This is the front housing of a tabletop colour video monitor. It frames the screen, carries tube and main board, and provides the keys. Datum: x from the centreline, y back from the front face, z up from the desk, in mm.

- Tube: lugs at x ±156, z 40.5 and 284.5, seated at y 50 with 5 mm tapping screws; 147 N each in any direction. Face: 1,100 radius, apex y 16, z 162.5.
- Board: 1.6 thick, x ±140, y 9 to 283, underside z 17.5 falling 0.01 per mm; slides in from behind. Left of x −96.5 it starts at y 130. From x 115.5 to 132.5 a notch runs back to y 38, round the power button's well.
- Nine switches: z 23, faces y 8.5, 1.6 N over 0.25; x −89, −71.5, −54, −36.5, −12, 10, 36, 71.5, 89.5. Finger force 3 N.
- Speaker: 80 diameter, flat, centre x −140, y 84; heard in front.
- Sprung power button: x 124, z 22.5, travel 3.5.
- Three 3 mm lamps: x 62.5, 80.5, 109.5, z 21.5.
- Control sheet: 276 × 24.2 × 0.3, centre x 32.5, z 24, glued on at y 3 over keys, lamps and power button, with windows for them.
- Terminal bracket: 1 mm steel, behind the board's rear edge; its claw, 6 wide, drops into the tray at x 100, y 274.5.
- Rear cover: meets it at y 97, 367 wide, top z 309.5. Six 4 mm tapping screws from behind enter the housing at x ±174.5, z 275, y 22; x ±178, z 6, y 109; and x ±140, z 10.2, y 285.
- Flammability V-0; one side action; 30,000 a year.

Tube, board and keys must share one datum, so a single moulding in flame-retardant ABS carries them all. It draws along the tube's axis with 0.57° of draft, and the one side action forms the underside.

The outer wall is 3 mm. The lug bosses stand up to 42 mm clear of the bezel's back; bare, 147 N sideways would give 50 MPa at the root. Ribs to the walls leave about 5 mm free, at about 7.5 MPa.

A floor tray runs back to y = 285 with rails for the board, front stops at y = 9 and ramped hooks with 0.4 mm of play above it.

The keys hang on arms 3.5 × 1 mm, with a pin behind each. At 0.55 mm of travel an arm adds 0.6 N to the switch's 1.6 N. The two wide keys have two arms each. With arms of 3.5 mm they would take 2.8 N, and exceed 3 N if the board sat back by 0.1 mm or more. The tolerances of the board's edge and the soldered switches can use that up, so the arms of these two keys are only 2.5 mm wide: the keys take 2.5 N, and 2.9 N with the board 0.3 mm back.

The speaker lies on a slotted baffle, and a horn below leads its sound to a front grille.

CAD program (CadQuery, mm):

```python
"""Front cabinet."""

from math import copysign, radians, sqrt, tan
import cadquery as cq

WIDTH = 368
HEIGHT = 310
SEAM = 97
BACK = 288
WALL, CORNER, DRAFT = 3, 4, 0.01  # DRAFT: mm a side for each mm along the draw
HALF, SKIRT_Z, FLOOR_Z = WIDTH / 2, 2, 11
LIP, LIP_Z, LIP_RAMP = 5, 24, 2.5
FRONT_FOOT, FRONT_FOOT_X, SEAM_FOOT, SEAM_FOOT_X = 17, 180, (92, 109), 173  # the side is relieved between the feet
TRAY_END, FEET = BACK - WALL, [(167, 16), (154, 108), (154, 230)]  # feet: x, y
BEZEL, BEZEL_Z, STEP, STEP_Y, LEDGE = (342, 247), 164.5, (311, 232), 17, 0.8
OPENING, OPENING_BOW = (301, 220), (3, 1)  # at its corners; its edges bow outward
REBATE_X = (171, 168)
FLOOR_SLOT, FLOOR_SLOT_PITCH, FLOOR_VENT_Y = (32, 1), 3, (85, 130, 175, 220)  # 1 mm wide, as IEC 62368-1 asks of a fire enclosure's bottom
FLOOR_VENTS = [(-62, 16, FLOOR_VENT_Y), (14, 16, FLOOR_VENT_Y), (155, 5, (145, 190))]  # x, slots, rows: none lies under the mains side
STRIP = (342, 25)
STRIP_Z = 24
STRIP_Y = 3
STRIP_BACK = 5.5
GRILLE_X, GRILLE_W, GRILLE_SLOT, GRILLE_PITCH, GRILLE_ROWS = -137.5, 61, 1.4, 3.2, 7
GRILLE_RIBS = 3  # behind the bars
KEYS = {  # x, width, height
    "phase": (-89, 10, 10), "chroma": (-71.5, 10, 10), "bright": (-54, 10, 10), "contrast": (-36.5, 10, 10), "menu": (-12, 10, 10),
    "minus": (10, 21, 10), "plus": (36, 21, 10), "input B": (71.5, 8, 8), "input A": (89.5, 8, 8),
}
KEY_Z, KEY_FACE = 23, 0.5
ARM_TOP = 35.5
ARM_W = 3.5
PAIR_ARM_W = 2.5  # a wide key has two arms; narrower ones keep it under 3 N
ARM_T = 1
KEY_GAP = 1.2
KEY_TIP = 8.2
ARMS = [(x + side, PAIR_ARM_W if side else ARM_W) for x, w, h in KEYS.values() for side in ((-8, 8) if w > h else (0,))]  # x, width; a wide key hangs on an arm at each end
LAMP_X = (62.5, 80.5, 109.5)
LAMP_Z = 21.5
LAMP_HOLE = 4  # in the cabinet, behind the sheet
KNOB_X = 124
KNOB_Z = 22.5
KNOB_W = 9.5
KNOB_H = 12
WELL_FLOOR = 17
WELL_END = 20
TUBE_Z, APEX, FACE_R = 162.5, 16, 1100
FACE_GAP, LAND = 1.5, 1.5  # the bezel's edge, LAND thick, clears the glass by the tolerance of the lugs
LUG_X = 156
LUG_Z = 122
LUG_Y = 50
LUGS = [(sx * LUG_X, TUBE_Z + sz * LUG_Z) for sx in (-1, 1) for sz in (-1, 1)]
RAIL_Z, RAIL_WALL, BOARD_T, BOARD_HALF, BOARD_FRONT, BOARD_LEFT, BOARD_STEP = 17.5, 2, 1.6, 140, 9, -96.5, 130
BAFFLE = [(-130.5, 72, 138), (-169, 25, SEAM)]  # two wide rails seat the speaker
RAILS = [(-BOARD_HALF, 9, TRAY_END), (BOARD_HALF, 9, TRAY_END), (-24, 7, 200), (53, 7, 200), *BAFFLE]  # x, width at the end, end
KEY_RIB = (-80, 2, 40)  # carries the board's corner, between the first two keys
HOOK_X = (RAILS[2][0], RAILS[3][0], BOARD_HALF - 3)
HOOK_PLAY = 0.4
HOOK_RAMP = (10, 2.5)
SPEAKER_AT = (-BOARD_HALF, 84)
SPEAKER_D = 80
SPEAKER_RIM = 3
BASKET_SLOPE = 0.35
HORN_X, HORN_Y, HORN_Z = (-160, -105.5), 36, 32  # leads the sound from under the baffle to the grille
FINGER_R, FINGER_W, TONGUE_L = 35, 2.6, 32  # the fingers and the claw meet the speaker's frame, beside its cone
FINGER_X, RIM_CHORD = SPEAKER_AT[0] + FINGER_R + FINGER_W / 2, sqrt((SPEAKER_D / 2) ** 2 - FINGER_R**2) + 0.4
SPEAKER_STOP, SPEAKER_CLAW = SPEAKER_AT[1] - RIM_CHORD, SPEAKER_AT[1] + RIM_CHORD
PANEL_T = 1
PANEL_FLOAT = 1
PANEL_BACK = TRAY_END - PANEL_FLOAT
BOARD_REAR = PANEL_BACK - PANEL_T  # the board's edge bears on the bracket, which spares the jacks' solder
FLANGE_Y = PANEL_BACK - 9.5
CLAW_X = 100
CLAW_W = 6
CLAW_L = 9
WELL_Y = 22
TOP_SCREWS = [(s * 174.5, 275) for s in (-1, 1)]
FOOT_SCREWS = [(s * 178, 6) for s in (-1, 1)]
RAIL_SCREWS = [(s * BOARD_HALF, 10.2) for s in (-1, 1)]


def across(y):
    """The upright plane at y; it extrudes toward the front."""
    return cq.Workplane("XZ", origin=(0, y, 0))


def on_rails(height):
    """The plane at a height above the rails, which fall to the back by their draft."""
    return cq.Workplane(cq.Plane(origin=(0, 0, RAIL_Z), xDir=(1, 0, 0), normal=(0, DRAFT, 1))).workplane(offset=height)


def floor(y):
    """Height of the cabinet's floor, which falls to the back by its draft."""
    return FLOOR_Z - DRAFT * y


def rail(y):
    return RAIL_Z - DRAFT * y


def basket(r):
    """Height of the speaker's dished frame above its seat."""
    return SPEAKER_RIM + BASKET_SLOPE * (SPEAKER_D / 2 - r)


def several(bodies):
    """Many bodies on one workplane, to add or cut at once."""
    return cq.Workplane().newObject([shape for body in bodies for shape in body.vals()])


def taper(*ends, r=0):
    """A drafted body between two upright rectangles (y, x0, x1, z0, z1), with corners of radius r."""
    (y, x0, x1, z0, z1), (y2, u0, u1, w0, w1) = sorted((y, *sorted((a, b)), c, d) for y, a, b, c, d in ends)
    body = cq.Workplane(origin=(x0, y, z0)).wedge(
        x1 - x0, y2 - y, z1 - z0, u0 - x0, w0 - z0, u1 - x0, w1 - z0, centered=False)
    return body.edges("not(<Y or >Y)").fillet(r) if r else body


def rib(x, z, w, h, root, tip, r=0, draft=DRAFT):
    """A rib or core along y, w x h at its tip and drafted toward its root."""
    g = draft * abs(tip - root)
    return taper(*((y, x - w / 2 - e, x + w / 2 + e, z - h / 2 - e, z + h / 2 + e) for y, e in ((root, g), (tip, 0))), r=r)


def post(x, z, d, root, tip):
    """A boss, pin or hole along y, d across at its tip."""
    length = abs(tip - root)
    cone = cq.Solid.makeCone(d / 2 + DRAFT * length, d / 2, length, cq.Vector(x, root, z), cq.Vector(0, copysign(1, tip - root), 0))
    return cq.Workplane(obj=cone)


def flare(base, x, near, far, depth, angle):
    """A body that widens by an angle over its depth; near and far: y and half width of its outline about x."""
    (y0, half0), (y1, half1) = near, far
    slope = (half1 - half0) / (y1 - y0)

    def outline(e):
        a, b = half0 + e - slope * e, half1 + e + slope * e
        return [(x - a, y0 - e), (x + a, y0 - e), (x + b, y1 + e), (x - b, y1 + e)]

    return (
        base.polyline(outline(0)).close()
        .workplane(offset=depth)
        .polyline(outline(abs(depth) * tan(radians(angle)))).close()
        .loft(ruled=True)
    )


def faceplate(gap=0):
    """The sphere of the tube's face."""
    return cq.Workplane(origin=(0, APEX + FACE_R, TUBE_Z)).sphere(FACE_R + gap)


def frame(y, w, h, r, z=TUBE_Z):
    """The wire of an upright rounded rectangle."""
    return (
        cq.Workplane("XZ", origin=(0, y, z))
        .moveTo(r - w / 2, -h / 2)
        .hLine(w - 2 * r).tangentArcPoint((r, r))
        .vLine(h - 2 * r).tangentArcPoint((-r, r))
        .hLine(2 * r - w).tangentArcPoint((-r, -r))
        .vLine(2 * r - h).tangentArcPoint((r, -r))
        .close().val()
    )


def on_faceplate(w, h, r, behind):
    """A rounded rectangle with bowed edges that follows the tube's face."""
    def lift(p):
        u, v = 2 * p.x / w, 2 * (p.z - TUBE_Z) / h
        x, z = u * (w / 2 + OPENING_BOW[0] * (1 - v * v)), v * (h / 2 + OPENING_BOW[1] * (1 - u * u))
        return cq.Vector(x, APEX + FACE_R + behind - sqrt(FACE_R**2 - x * x - z * z), TUBE_Z + z)
    return cq.Wire.assembleEdges(
        [cq.Edge.makeThreePointArc(*(lift(e.positionAt(t)) for t in (0, 0.5, 1))) for e in frame(0, w, h, r).Edges()])


def cabinet_row(y, inset):
    """The cabinet's drafted outline at y, or the outline inside its wall."""
    e = inset + DRAFT * (SEAM - y)
    return y, e - HALF, HALF - e, floor(y) if inset else SKIRT_Z, HEIGHT - e


def well_row(y, more):
    """The power knob's well at y."""
    e = more + 0.25 + DRAFT * abs(y - (WELL_END if more else WELL_FLOOR))
    return y, KNOB_X - KNOB_W / 2 - e, KNOB_X + KNOB_W / 2 + e, KNOB_Z - KNOB_H / 2 - e, KNOB_Z + KNOB_H / 2 + e


def lip_seat(play):
    """The rebate inside the cabinet's rim; less its play, the cover's lip. Its lower ends are ramps that lift the cover into place."""
    e = WALL / 2 + play
    return taper(*((y, e - g - HALF, HALF - e + g, LIP_Z + e + up, HEIGHT - e + g) for y, g, up in ((SEAM, DRAFT * LIP, 0), (SEAM - LIP - 0.3 + play, 0, LIP_RAMP))), r=2.5 - play)


def cabinet_room():
    """The room behind the bezel and the control strip."""
    (w, h), (step_w, step_h), (open_w, open_h) = BEZEL, STEP, OPENING
    backing = cq.Solid.makeLoft([frame(WALL, w + 3, h + 4, 5, BEZEL_Z), frame(STEP_Y + 2, step_w + 5, step_h + 5, 5),
                                 on_faceplate(open_w + 6, open_h + 6, 8, 1 - FACE_GAP), frame(60, open_w + 4, open_h + 4, 8)], True)
    return (
        taper(cabinet_row(WALL, WALL), cabinet_row(BACK + 40, WALL), r=CORNER - WALL)
        .cut(cq.Workplane(obj=backing).cut(faceplate(FACE_GAP)))
        .cut(rib(0, STRIP_Z, STRIP[0] + 5, STRIP[1] + 6, WALL - 1, STRIP_BACK))
        .cut(taper(well_row(WALL, 1.8), well_row(WELL_END, 1.8), r=1.5))
    )


def horn(wall):
    """The sound's way from the baffle up to the grille (wall = 0), or its outside."""
    (x0, x1), roof = HORN_X, 1.4 * wall
    way = (
        cq.Workplane("YZ", origin=(x0 - wall - 1, 0, 0))
        .polyline([(STRIP_BACK - 0.4, FLOOR_Z - WALL - 1), (STRIP_BACK, HORN_Z + roof),
                   (HORN_Y, rail(HORN_Y) - RAIL_WALL - 1 + roof), (HORN_Y, FLOOR_Z - WALL - 1)])
        .close().extrude(x1 - x0 + 2 * wall + 2)
    )
    if wall:
        return way.intersect(rib((x0 + x1) / 2, STRIP_Z, x1 - x0 + 2 * wall, 30, STRIP_BACK, HORN_Y))
    half = (x1 - x0) / 2
    return way.intersect(flare(cq.Workplane(origin=(0, 0, HORN_Z)), (x0 + x1) / 2, (-1.5 * HORN_Y, half), (1.5 * HORN_Y, half), -HORN_Z, 0.6))


def underside():
    """All that is open from below: the room between the feet, the hollow rails, the horn, the vents and the slot of the speaker's claw."""
    under = taper(*((y, -HALF - 40, HALF + 40, -40, floor(y) - WALL) for y in (WALL, BACK + 40)))
    cores = []
    for x, w, end in RAILS:
        ends = [(y, w / 2 - RAIL_WALL + DRAFT * (end - y)) for y in (STRIP_BACK + 0.5, end - (17 if end == TRAY_END else RAIL_WALL))]
        cores.append(flare(on_rails(-RAIL_WALL), x, *ends, -10, 1))
    cores.append(flare(on_rails(basket(FINGER_R)), SPEAKER_AT[0] - FINGER_R - RAIL_WALL - 1.4,
                       (STRIP_BACK + 1, 1.4), (SPEAKER_STOP - RAIL_WALL, 1.4), -10, 1))  # cores out the shelf's root
    under = under.union(several(cores))
    under = under.cut(several(
        taper((y0, s * x, s * 200, 0, RAIL_Z), (y1, s * x, s * 200, 0, RAIL_Z))
        for s in (-1, 1) for x, y0, y1 in ((FRONT_FOOT_X, 0, FRONT_FOOT), (SEAM_FOOT_X, SEAM_FOOT[0], SEAM))))
    under = under.union(horn(0))
    # A wall under the baffle carries the middle foot, and upright ribs tie the bars of the grille
    y = FEET[1][1]
    under = under.cut(flare(cq.Workplane(origin=(0, 0, floor(y) - WALL)), SPEAKER_AT[0] + 2, (y - 0.75, 28), (y + 0.75, 28), 8, 1))
    under = under.cut(several(
        flare(cq.Workplane(origin=(0, 0, STRIP_Z - STRIP[1] / 2)), GRILLE_X + GRILLE_W * ((i + 1) / (GRILLE_RIBS + 1) - 0.5),
              (STRIP_BACK - 2.5, 0.65), (STRIP_BACK + 2.5, 0.65), STRIP[1], 0.6)
        for i in range(GRILLE_RIBS)))
    # Sound slots under the cone, and the slot that frees the claw's tongue
    sound = (
        on_rails(0.01).center(SPEAKER_AT[0], SPEAKER_AT[1] - 3)
        .rarray(6, 1, 8, 1).slot2D(40, 3.5, 90)
        .extrude(-RAIL_WALL - 0.5)
    )
    half, root = FINGER_W / 2, SPEAKER_CLAW + TONGUE_L
    side = [(half, SPEAKER_CLAW), (half, root), (half + 1.3, root), (half + 1.3, SPEAKER_CLAW - 1.3),
            (half + 0.2, SPEAKER_CLAW - 1.3), (half + 0.2, SPEAKER_CLAW - 2 * RIM_CHORD)]
    tongue = (
        on_rails(0.01).center(FINGER_X, 0)
        .polyline(side + [(-x, y) for x, y in side[::-1]]).close()
        .extrude(-RAIL_WALL - 0.5)
    )
    vents = [
        cq.Workplane(origin=(x, y, 4)).rarray(FLOOR_SLOT_PITCH, 1, count, 1).rect(FLOOR_SLOT[1], FLOOR_SLOT[0]).extrude(FLOOR_Z - 4)
        for x, count, rows in FLOOR_VENTS for y in rows
    ]
    claw = cq.Workplane(origin=(CLAW_X, FLANGE_Y, 4)).rect(CLAW_W + 2, CLAW_L + 1.2).extrude(FLOOR_Z - 4)
    return under.union(several([sound, tongue])).union(several([*vents, claw]))


def bosses():
    """Ribbed bosses for the tube and the cover"""
    for x, z in LUGS:
        yield post(x, z, 10, WALL, LUG_Y)
        yield rib(x + copysign(13, x), z, 25, 1.4, WALL, LUG_Y - 5)
        yield rib(x, z + 12, 1.4, 22.5, WALL, LUG_Y - 5) if z > TUBE_Z else rib(x, z - 16, 1.4, 31, WALL, LUG_Y - 3.5)
    for x, z in TOP_SCREWS:
        yield post(x, z, 8, WALL, WELL_Y)
        yield rib(x + copysign(5, x), z, 4, 1.4, WALL, WELL_Y - 2)


def rails():
    """Rails, guides, stops and hooks for the board and the speaker"""
    for x, w, end in [*RAILS, KEY_RIB]:
        yield taper(*((y, x - w / 2 - DRAFT * (end - y), x + w / 2 + DRAFT * (end - y), floor(y) - 1, rail(y)) for y in (STRIP_BACK, end)))
    # The side guides open to the back by their draft; the left one joins the speaker's finger
    for edge, end in ((BOARD_LEFT, BOARD_STEP - 4), (BOARD_HALF, BOARD_REAR - 20)):
        yield taper(*((y, edge + copysign(near, edge), edge + copysign(far, edge), rail(y) - 1, rail(y) + 2)
                      for y, near, far in ((STRIP_BACK, HOOK_PLAY, HOOK_PLAY + 1.2 + 1.8 * DRAFT * end), (end, HOOK_PLAY + 0.9 * DRAFT * end, HOOK_PLAY + 1.2 + 0.9 * DRAFT * end))))
    yield taper(*((y, FINGER_X, BOARD_LEFT - 2, rail(y) - 1, rail(y) + 2) for y in (STRIP_BACK, SPEAKER_STOP)))
    # Stops, and hooks with a ramp
    (run, rise), y, z = HOOK_RAMP, BOARD_FRONT + 4, rail(BOARD_FRONT) + BOARD_T + HOOK_PLAY
    for x in HOOK_X:
        yield rib(x, RAIL_Z + 1, 2.5, 3, STRIP_BACK, BOARD_FRONT)
        yield rib(x, z + 2, 3, 4, STRIP_BACK, y)
        yield taper((y, x - 1.5, x + 1.5, z, z + 4), (y + run, x - 1.4, x + 1.4, z + rise, z + 3.9))
    # A finger and a shelf press the speaker's gasket on the baffle; the claw catches its rim
    (x, y), half = SPEAKER_AT, FINGER_W / 2
    z, end = rail(y) + basket(FINGER_R), y + 7
    yield horn(RAIL_WALL)
    yield taper(*((at, FINGER_X - half - e, FINGER_X + half + e, rail(at) - 1, z + 7 + e) for at in (STRIP_BACK, SPEAKER_STOP) for e in [DRAFT * (y - at)]))
    yield taper(*((at, FINGER_X - half - e, FINGER_X + half + e, z - e, z + 7 + e) for at in (SPEAKER_STOP, end) for e in [DRAFT * (y - at)]))
    yield taper(*((at, 1 - HALF + WALL / 2, x - FINGER_R + e, rail(at) - 1, z + 2 + e) for at in (WALL, SPEAKER_STOP) for e in [DRAFT * (y - at)]))
    yield taper(*((at, 1 - HALF + WALL / 2, x - FINGER_R + e, z - e, z + 2 + e) for at in (SPEAKER_STOP, end) for e in [DRAFT * (y - at)]))
    yield taper((SPEAKER_CLAW, FINGER_X - half, FINGER_X + half, RAIL_Z - 2, rail(SPEAKER_CLAW) + SPEAKER_RIM),
                (SPEAKER_CLAW + 9, FINGER_X - half + 0.1, FINGER_X + half - 0.1, RAIL_Z - 2, rail(SPEAKER_CLAW + 9)))


def key_window(x, w, h):
    """The opening around a key and its arms."""
    height = ARM_TOP - KEY_Z + h / 2 + KEY_GAP
    return (
        across(STRIP_BACK).center(x, ARM_TOP - height / 2)
        .rect(w + 2 * KEY_GAP, height).extrude(STRIP_BACK - STRIP_Y)
        .edges("|Y").fillet(1)
    )


def ring_foot(x, y):
    top = 0.5 + (rail(y) - RAIL_WALL if x < 0 and y < BAFFLE[0][2] else floor(y) - WALL)
    e = top * tan(radians(1))
    return (
        cq.Workplane("XZ", origin=(x, y, 0))
        .polyline([(2.8 + e, 0), (5 - e, 0), (5, top), (2.8, top)]).close()
        .revolve(360, (0, 0, 0), (0, 1, 0))
    )


def make_front_cabinet():
    cabinet = taper(cabinet_row(0, 0), cabinet_row(SEAM, 0), r=CORNER).faces("<Y").edges().fillet(1.5)
    cabinet = cabinet.union(taper(*((y, WALL + 0.4 - x, x - WALL - 0.4, floor(y) - WALL, floor(y)) for y, x in zip((SEAM, TRAY_END), REBATE_X))))
    cabinet = cabinet.cut(several([cabinet_room(), lip_seat(0)]))
    cabinet = cabinet.union(several([*bosses(), *rails()]))
    cabinet = cabinet.cut(underside())
    # A foot each side reaches behind the seam, and takes a screw of the cover
    cabinet = cabinet.union(several(
        taper(*((y, s * SEAM_FOOT_X + s * e * (y > SEAM), s * (HALF - e), e * (y > SEAM), floor(SEAM) - e) for y in (end, SEAM) for e in [DRAFT * abs(y - SEAM)]))
        for s in (-1, 1) for end in SEAM_FOOT))
    # The bezel falls in two steps to the tube's face
    bezel = cq.Solid.makeLoft([frame(0, *BEZEL, 3, BEZEL_Z), frame(STEP_Y, *STEP, 3), frame(STEP_Y + 0.1, STEP[0] - 2 * LEDGE, STEP[1] - 2 * LEDGE, 3),
                               on_faceplate(*OPENING, 5, -FACE_GAP - LAND), on_faceplate(OPENING[0] - 0.2, OPENING[1] - 0.2, 5, 5), frame(60, *OPENING, 5)], True)
    cabinet = cabinet.cut(cq.Workplane(obj=bezel))
    # Control strip, with grille, lamp holes and key windows
    cabinet = cabinet.cut(rib(0, STRIP_Z, *STRIP, 0, STRIP_Y, r=1.5, draft=0.05))
    grille = (
        across(STRIP_BACK).center(GRILLE_X, STRIP_Z)
        .rarray(1, GRILLE_PITCH, 1, GRILLE_ROWS).rect(GRILLE_W, GRILLE_SLOT)
        .extrude(STRIP_BACK - STRIP_Y)
    )
    lamps = across(STRIP_BACK).pushPoints([(x, LAMP_Z) for x in LAMP_X]).circle(LAMP_HOLE / 2).extrude(STRIP_BACK - STRIP_Y)
    cabinet = cabinet.cut(several([grille, lamps, *(key_window(*key) for key in KEYS.values())]))
    cabinet = cabinet.union(several(
        across(STRIP_BACK).center(x, (ARM_TOP + KEY_Z) / 2).rect(w, ARM_TOP - KEY_Z).extrude(ARM_T)
        for x, w in ARMS))
    cabinet = cabinet.union(several(rib(x, KEY_Z, w - 0.3, h - 0.3, STRIP_BACK, KEY_FACE, r=1.5, draft=0.03) for x, w, h in KEYS.values()))
    cabinet = cabinet.cut(several(rib(x, KEY_Z, w - 2.7, h - 2.7, STRIP_BACK, KEY_FACE + 1.5, r=0.5, draft=0.03) for x, w, h in KEYS.values()))
    cabinet = cabinet.union(several(post(x, KEY_Z, 2.2, KEY_FACE + 1.5, KEY_TIP) for x, _, _ in KEYS.values()))
    # Well of the power knob: a peg on its floor seats the spring, and the knob's legs pass above and below
    cabinet = cabinet.cut(taper(well_row(STRIP_Y, 0), well_row(WELL_FLOOR, 0), r=0.8))
    cabinet = cabinet.cut(rib(KNOB_X, KNOB_Z, KNOB_W + 1.7, 3.5, STRIP_Y, WELL_FLOOR))  # grooves clear the knob's gate mark
    cabinet = cabinet.cut(
        across(WELL_END).center(KNOB_X, KNOB_Z)
        .rarray(1, KNOB_H - 2.5, 1, 2).rect(5, 3).extrude(WELL_END - WELL_FLOOR))
    cabinet = cabinet.union(post(KNOB_X, KNOB_Z, 3.5, WELL_FLOOR, WELL_FLOOR - 2.5))
    # Three pairs of ring feet; two on the left hang from the baffle
    cabinet = cabinet.union(several(ring_foot(s * x, y) for x, y in FEET for s in (-1, 1)))
    # Cored pilot holes, 0.8 of the screw in the middle of its grip
    return cabinet.cut(several([
        *(post(x, z, 3.4, LUG_Y, 12 if z > TUBE_Z else 7) for x, z in LUGS),
        *(post(x, z, d, y, y - deep) for screws, y, deep, d in ((TOP_SCREWS, WELL_Y, 18, 3), (FOOT_SCREWS, SEAM_FOOT[1], 14.5, 3), (RAIL_SCREWS, TRAY_END, 15, 3)) for x, z in screws),
    ]))


result = make_front_cabinet()
```
